- Drives a litter drum and carries one end of it. Torque 9 N m at 1 rpm; up to 100 N on the bearing at rest.
- Datum: drum axis; heights outward from the end wall at radius 140. The wall is a 2° cone and rises to 2.8 at radius 60. Angles from +X toward +Z.
- Pinion: module 4, 20°, ISO 53, for a 220 mm pitch circle. Grit gets in.
- Bearing: a sleeve with a 57.6 mm bore that narrows to 57.2 mm at its outer end, 18.6 mm long, from height 7.4. A hub behind it takes four screws at radius 25.7.
- End wall: four bosses, 6.4 mm across, at radius 93, 12° and every 90° on, tops at 11.5. Screw heads at radius 132.5 need hiding. A lug at radius 95, 270°, stands 11.2 high.
- Cap inside the wall: four screws at radius 41, 45° and every 90° on, in bosses 5.6 mm across with tops at 8.5; the wall needs backing at radius 60.
- Key at the bottom: x = 0.4 to 8.4, 3.9 high, reaching in from outside to radius 138.3.
- Sensors read ring magnets of 8 × 3 mm at radius 70, 22°, and radius 98.4, 185°.
- Thread-forming screws: 2.9 × 9.5 mm with 5.5 mm heads for end wall and magnets, 2.6 × 10 mm with 4.9 mm heads for cap and hub.
- 30,000 a year.

One ABS moulding, drawn along the axis, keeps teeth and journal concentric. The pitch circle and module give 55 teeth. I thin them for 0.6 mm of backlash, so grit doesn't jam the mesh.

The tooth force is 9 / 0.110 = 82 N. At the tip of a 16 mm wide tooth, 8 mm above its cored root, that gives about 5 MPa. So the ring can be hollow, with 2 mm tooth walls and ribs behind; the hollow also clears the lug.

The flange is 280 mm across and covers the outer screw heads. A ring on its back supports the wall at radius 60. The journal is a hollow spigot 57 mm across, tapering to 56.6 mm at its outer end, with 0.3 mm of play all round in the sleeve.

The wall's bosses enter sockets by 1.5 mm and share the torque's shear with the screws. One magnet sits in the toothed ring's face, the other on a post in the recess. A notch takes the key.

The part in FreeCAD (millimetres):

```python
"""Gear. Spur gear, flange and journal in one, with the two position markers.

Heights run along +Z here, and the brief's +Z is +Y.
"""

import FreeCAD as App
import Part
from FreeCAD import Vector
from math import acos, cos, degrees, radians, sin, tan

DRUM_R = 239
DRUM_ARCS = ((950, 5), (260, 22), (62, 88))  # the end walls run on as 2 degree cones, for draft
END_Y = 197  # end wall, at the edge of the gear's flange
RIB = 1.4
DRAFT = 0.6
KEEL_GAP = 0.8  # the key starts half this far from the middle
TAB_W = 8
TAB_H = 3.9
PILOT, CLEAR, SINK = 2.3, 3.2, 6
SMALL_PILOT, SMALL_CLEAR, SMALL_SINK = 2, 2.9, 5.2
BOSS_D, SOCKET_D, SEAT = 6.4, 9.2, 2.2  # boss with a pilot hole; boss with a counterbore; floor under a head
PILOT_DEPTH = 8.5
MODULE, TEETH, PRESSURE, BACKLASH = 4, 55, 20, 0.6  # mates with the base's pinion: ISO 53 profile, 220 pitch circle
FLANGE_R, FLANGE_FACE_R, FLANGE_H, SKIRT_H = 140, 134, 7, 2.5
GEAR_WALL, TOOTH_WALL = 2.5, 2
FACE_H = FLANGE_H + 16
LIFT = 0.2  # the flange's skirt stands clear of the end wall
RECESS_R, RECESS_FLOOR_R = 85, 83.5
EDGE_R = 0.8  # at the recess's mouth and on the low bosses
MOUNT_R, MOUNT_ANGLES = 93, (12, 102, 192, 282)
MOUNT_H, SOCKET_H = 11.5, 1.5  # top of the end wall's bosses, and how far they enter their sockets
GEAR_RIB_GAPS, GEAR_RIB_R = (6, 10, 20, 24, 33, 38, 47, 52), 95  # the tooth gaps that have a rib behind them
SPIGOT_R, SPIGOT_H = 28.5, 28
STUD_R, STUD_ANGLES, STUD_H, STUD_SEAT = 41, (45, 135, 225, 315), 12.5, 10.7  # screws of the centre cap
MARKERS = ((98.4, 185), (70, 22))  # radius and angle: home in the face, dump on the post
POST_D, POST_BLEND = 10.6, 1.5
POST_SOLID = 13.5  # the post is cored from behind up to this far below its top
MAGNET_D = 8
MAGNET_T = 3
MAGNET_SINK = 1.2
HUB_SCREW_R = 25.7
CAP_R = 62
CAP_BOSS_D = 5.6
ORIGIN, Z_AXIS = Vector(0, 0, 0), Vector(0, 0, 1)


def polar(r, angle):
    return Vector(r * cos(radians(angle)), r * sin(radians(angle)), 0)


def profile(radius, arcs, inset):
    """Points (y, r) on a run of tangent arcs, from the crown to the start of the end wall."""
    y, r, start, points = 0, radius - inset, 0, [(0, radius - inset)]
    for size, end in arcs:
        size -= inset
        for slope in [start + (end - start) * k / 6 for k in range(1, 7)]:
            step = polar(size, slope) - polar(size, start)
            points.append((y + step.y, r + step.x))
        (y, r), start = points[-1], end
    return points


def end_wall(r, inset=0):
    """How far from the middle the drum's conical end lies at this radius."""
    y, corner = profile(DRUM_R, DRUM_ARCS, inset)[-1]
    return y + (corner - r) / tan(radians(DRUM_ARCS[-1][1]))


def peg(d, length, draft=DRAFT):
    """A round boss or core pin that is d across on z = 0 and widens down to -length; a negative draft narrows it."""
    return Part.makeCone(d / 2 + length * tan(radians(draft)), d / 2, length, Vector(0, 0, -length))


def pilot_hole(d=PILOT, depth=PILOT_DEPTH):
    """The cored hole for a thread-forming screw, down from z = 0, with its lead-in."""
    hole = Part.makeCone(d / 2 - depth * tan(radians(DRAFT)), d / 2, depth, Vector(0, 0, -depth))
    return hole.fuse(Part.makeCone(d / 2 - 0.1, d / 2 + 0.4, 0.5, Vector(0, 0, -0.5))).removeSplitter()


def blade(length, height, thickness=RIB):
    """A drafted rib along x, whose top edge lies on z = 0."""
    wires = []
    for z, grow in ((0, 0), (-height, height * tan(radians(DRAFT)))):
        x, y = length / 2 + grow, thickness / 2 + grow
        wires.append(Part.makePolygon([Vector(-x, -y, z), Vector(x, -y, z), Vector(x, y, z), Vector(-x, y, z), Vector(-x, -y, z)]))
    return Part.makeLoft(wires, True, True)


def spline(points):
    curve = Part.BSplineCurve()
    curve.interpolate(points)
    return curve.toShape()


def tooth_outline(thinner, tip, root):
    """All teeth, involute, with the flanks set in by thinner."""
    pitch = MODULE * TEETH / 2
    base = pitch * cos(radians(PRESSURE))
    involute = lambda r: degrees(tan(acos(base / r)) - acos(base / r))
    half = lambda r: 90 / TEETH + involute(pitch) - involute(r) - degrees((BACKLASH / 2 + thinner) / pitch)
    foot = max(root + 0.25 * MODULE, base + 0.1)
    radii = [foot + (tip - foot) * k / 3 for k in range(4)]
    rising = [polar(r, -half(r)) for r in radii]
    falling = [polar(r, half(r)) for r in radii[::-1]]
    tooth = [
        spline(rising),
        Part.LineSegment(rising[-1], falling[0]).toShape(),
        spline(falling),
        Part.Arc(falling[-1], polar(root, 180 / TEETH), polar(foot, 360 / TEETH - half(foot))).toShape(),
    ]
    return Part.Wire([edge.rotated(ORIGIN, Z_AXIS, 360 * k / TEETH) for k in range(TEETH) for edge in tooth])


def toothed(z0, z1, thinner, tip, root):
    """The toothed disc between two heights, with its draft."""
    lean = (z1 - z0) * tan(radians(DRAFT))
    wires = [tooth_outline(thinner + d, tip - d + lean, root - d).translated(Vector(0, 0, z)) for z, d in ((z0, 0), (z1, lean))]
    return Part.makeLoft(wires, True, True)


def at(places, z, shape):
    """Copies of a shape at each radius and angle, at height z."""
    return [shape.translated(Vector(r, 0, z)).rotated(ORIGIN, Z_AXIS, angle) for r, angle in places]


def rims(shape, z, r):
    """The circular edges of this radius at this height."""
    return [e for e in shape.Edges if isinstance(e.Curve, Part.Circle)
            and abs(e.Curve.Radius - r) < 0.001 and abs(e.Curve.Center.z - z) < 0.001]


tip, root = MODULE * (TEETH / 2 + 1), MODULE * (TEETH / 2 - 1.25)
back, under = FLANGE_H - GEAR_WALL, FACE_H - GEAR_WALL
mounts = [(MOUNT_R, a) for a in MOUNT_ANGLES]
studs = [(STUD_R, a) for a in STUD_ANGLES]
home, dump = MARKERS

# Flange with its bevelled skirt, and the ring that backs the shell opposite the centre cap's rim
ring = [(r, end_wall(r) - END_Y) for r in (CAP_R - 2, CAP_R - 2 + RIB)]
points = [(0, back), (CAP_R - 2.1, back), *ring, (CAP_R - 1.9 + RIB, back), (FLANGE_FACE_R - 0.9, back),
          (FLANGE_R - GEAR_WALL, SKIRT_H - 1.3), (FLANGE_R - GEAR_WALL + 0.1, LIFT),
          (FLANGE_R, LIFT), (FLANGE_R - 0.1, SKIRT_H), (FLANGE_FACE_R, FLANGE_H), (0, FLANGE_H), (0, back)]
section = Part.Face(Part.makePolygon([Vector(r, 0, z) for r, z in points]))
gear = section.revolve(ORIGIN, Z_AXIS, 360)
gear = gear.rotated(ORIGIN, Z_AXIS, -88)  # the seam of the skirt falls in the key's notch
gear = gear.fuse(toothed(FLANGE_H, FACE_H, 0, tip, root)).removeSplitter()

# Recess
recess = Part.makeCone(RECESS_FLOOR_R, RECESS_R, FACE_H - FLANGE_H, Vector(0, 0, FLANGE_H))
recess = recess.makeFillet(2, rims(recess, FLANGE_H, RECESS_FLOOR_R))
gear = gear.cut(recess)
gear = gear.makeFillet(EDGE_R, rims(gear, FACE_H, RECESS_R))

# Ring and teeth are cored from behind, between ribs
core = toothed(back, under, TOOTH_WALL, MODULE * TEETH / 2 + 0.5, root - TOOTH_WALL)
core = core.cut(Part.makeCone(RECESS_FLOOR_R + 2.3, RECESS_R + 2.3, under - back, Vector(0, 0, back)))
rib = blade(22, 10).rotated(ORIGIN, Vector(1, 0, 0), 180)
core = core.cut(at([(GEAR_RIB_R, 360 / TEETH * (k + 0.5)) for k in GEAR_RIB_GAPS], under - 8.5, rib))
gear = gear.cut(core)

# Hollow spigot, the drum's journal
spigot = Part.makeCone(SPIGOT_R, SPIGOT_R - 0.2, SPIGOT_H - FLANGE_H, Vector(0, 0, FLANGE_H))
spigot = spigot.makeChamfer(0.5, rims(spigot, SPIGOT_H, SPIGOT_R - 0.2))
gear = gear.fuse(spigot).removeSplitter()
gear = gear.cut(peg(2 * (SPIGOT_R - 0.2 - GEAR_WALL), SPIGOT_H).translated(Vector(0, 0, SPIGOT_H - GEAR_WALL)))
gear = gear.fuse(at([(HUB_SCREW_R - 0.8, a) for a in (0, 90, 180, 270)], SPIGOT_H - 1, peg(6, 9.5, -DRAFT))).removeSplitter()
gear = gear.cut(at([(HUB_SCREW_R, a) for a in (0, 90, 180, 270)], SPIGOT_H, pilot_hole(SMALL_PILOT)))

# Counterbored bosses that sit on the shell's
gear = gear.fuse(at(mounts, under + 1, peg(SOCKET_D, under + 1 - (MOUNT_H - SOCKET_H), -DRAFT))).removeSplitter()
gear = gear.cut(at(mounts, FACE_H, peg(SINK + 0.1, FACE_H - MOUNT_H - SEAT, -DRAFT)))
gear = gear.cut(at(mounts, 0, Part.makeCylinder(CLEAR / 2, FACE_H)))
gear = gear.cut(at(mounts, MOUNT_H, peg(BOSS_D + 0.3, 2, 8)))

# Low bosses for the centre cap's screws
gear = gear.fuse(at(studs, STUD_H, peg(SOCKET_D, STUD_H - back - 1, 2))).removeSplitter()
stud_foot_r = SOCKET_D / 2 + (STUD_H - FLANGE_H) * tan(radians(2))
gear = gear.makeFillet(EDGE_R, rims(gear, STUD_H, SOCKET_D / 2) + rims(gear, FLANGE_H, stud_foot_r))
gear = gear.cut(at(studs, STUD_H, peg(SMALL_SINK, STUD_H - STUD_SEAT, 0.1)))
gear = gear.cut(at(studs, 0, Part.makeCylinder(SMALL_CLEAR / 2, STUD_H)))
gear = gear.cut(at(studs, STUD_SEAT - SEAT, peg(CAP_BOSS_D + 0.4, STUD_H, 2)))

# Pockets for the position magnets, one of them on a post
gear = gear.fuse(at([home], under + 1, peg(POST_D + 0.6, 4.7, -DRAFT)))
gear = gear.fuse(at([home], under + 1, peg(BOSS_D, 12, -DRAFT)))
gear = gear.fuse(at([dump], FACE_H, peg(POST_D, FACE_H - back - 1))).removeSplitter()
post_foot_r = POST_D / 2 + (FACE_H - FLANGE_H) * tan(radians(DRAFT))
gear = gear.makeFillet(POST_BLEND, rims(gear, FLANGE_H, post_foot_r))
gear = gear.cut(at([dump], FACE_H - POST_SOLID, peg(POST_D - 4.4, 6)))
gear = gear.cut(at([home, dump], FACE_H, peg(MAGNET_D + 0.3, MAGNET_SINK + MAGNET_T, -DRAFT)))
gear = gear.cut(at([home, dump], FACE_H - MAGNET_SINK - MAGNET_T, pilot_hole(depth=7.5)))

# Notch for the shell's key
notch = Vector((KEEL_GAP + TAB_W) / 2 - (TAB_W + 0.6) / 2, -FLANGE_R + 2 - 6, TAB_H + 0.3 - 6)
gear = gear.cut(Part.makeBox(TAB_W + 0.6, 12, 6, notch))

result = gear
Part.show(result)
```
